- This lever is one of two that grip a plastic test card by its ends; 300 a year.
- Datum: its pivot, a 4 mm shoulder screw with 10 mm of grip, which also takes two 0.8 washers. "In" means toward the card's middle, 31 mm away.
- The card's end lies 4 out. A stick-on pad, 8 x 6 x 0.5, must meet it 21 to 27 below the pivot.
- A tension spring of 4.5 N hooks on 12 below the pivot, close to its vertical line, and shuts the jaw.
- To open, a 2 mm solenoid pin pushes down 2.5 mm, 47 in and 6 above the pivot, with 3.2 N.
- The jaw must push the opposite lever open equally; that one's arm lies 31 in and 2 below.
- A screw head 5.5 across, centred 20 in and 8.75 above, stops the closing.
- The jaw enters grooves 9.6 wide, with a wall 10 out.
- Load: a card of up to 50 g.

The jaw must be light, run dry on its screw and fit a 9.6 mm groove. At 300 a year I mill it from 8 mm nylon, with the pivot reamed to 4.05.

The finger is 3 mm thick and its back lies 7 out. Opened by 2.5 / 47 rad, its tip moves 1.5 mm and stays 1.5 off the wall. The pad's face stands at 3.5 out, so a card pushes the jaw open by 0.5 and is always under spring force: 4.5 x 12 / 21 = 2.6 N at the pad's upper edge.

A long arm runs 50 in, under the solenoid's pin. On its way, a nose reaches down to the other lever at 31 in, the same distance from both pivots, so both jaws open by the same angle. The arm's flat top meets the stop screw.

The lug for the spring is thinned to 2.6 mm from both sides, so that the wire hook can close round it.

The part in build123d (millimetres):

```python
"""Front jaw."""

from build123d import *

GRIP_V = 43
JAW_PIVOT = (4, 10)
JAW_T = 8
JAW_SPAN = 31
JAW_Z = 390
JAW_TIP_Z = 362
JAW_GAP = 69
FINGER = 3.5
JAW_SPRING_Z = 378
JAW_PAD = (6, 0.5)
JAW_ARM_TOP = 6
JAW_LUG, JAW_LUG_T = 28, 2.6  # the spring hooks into lugs this far from the middle
SOLENOID_V = 59
CUT = Mode.SUBTRACT


def level(z):
    return Plane.XY.offset(z)


def oblong(x, y, r=0, mode=Mode.ADD):
    with Locations((sum(x) / 2, sum(y) / 2)):
        w, h = abs(x[1] - x[0]), abs(y[1] - y[0])
        RectangleRounded(w, h, r, mode=mode) if r else Rectangle(w, h, mode=mode)


def outline(points, r=0, inner=0):
    """A polygon with round corners: all of radius r, or only its inside corners."""
    with BuildSketch(mode=Mode.PRIVATE) as shape:
        turn = sum(a[0] * b[1] - a[1] * b[0] for a, b in zip(points, [*points[1:], points[0]]))
        corners = [Vector(p) for p in (points if turn > 0 else points[::-1])]
        Polygon(*corners, align=None)
        if r:
            fillet(shape.vertices(), r)
        for a, b, c in zip(corners, corners[1:] + corners[:1], corners[2:] + corners[:2]):
            if inner and (b - a).cross(c - b).Z < 0:
                fillet(shape.vertices().sort_by_distance(b)[0], inner)
    return shape.sketch


SIDES = (-1, 1)


def jaw(arm):
    """A lever about its pivot, the origin: x points inward, y up. arm: the outline of its inner arm."""
    face, tip, lug, hook = JAW_SPAN - JAW_GAP / 2, JAW_TIP_Z - JAW_Z, JAW_SPAN - JAW_LUG, JAW_SPRING_Z - JAW_Z
    seat, back = face - JAW_PAD[1], face - FINGER
    with BuildPart() as lever:
        with BuildSketch():
            add(outline([(back, tip), (seat - 1, tip), (seat, tip + 1), (seat, hook - 8), (lug, hook - 4), (lug, -6), *arm, (back + 2, 5), (back, 3)], inner=1.6))
            Circle(JAW_PIVOT[0] / 2 + 0.025, mode=CUT)
            with Locations((lug - 2, hook)):  # the spring's hook
                Circle(0.75, mode=CUT)
        extrude(amount=JAW_T / 2, both=True)
        for s in SIDES:  # the lug is thin enough for the hook
            with BuildSketch(level(s * JAW_LUG_T / 2)):
                oblong((lug - 6, lug + 6), (hook - 10, hook + 4.5), 2)
            extrude(amount=s * JAW_T, mode=CUT)
    return lever.part


end = SOLENOID_V - GRIP_V + JAW_SPAN + 3

result = jaw([(9, -1), (JAW_SPAN - 5, 1), (JAW_SPAN - 1, -2), (JAW_SPAN, -2), (JAW_SPAN + 4, 1.5), (end, 2.5), (end, JAW_ARM_TOP), (4, JAW_ARM_TOP)])
```
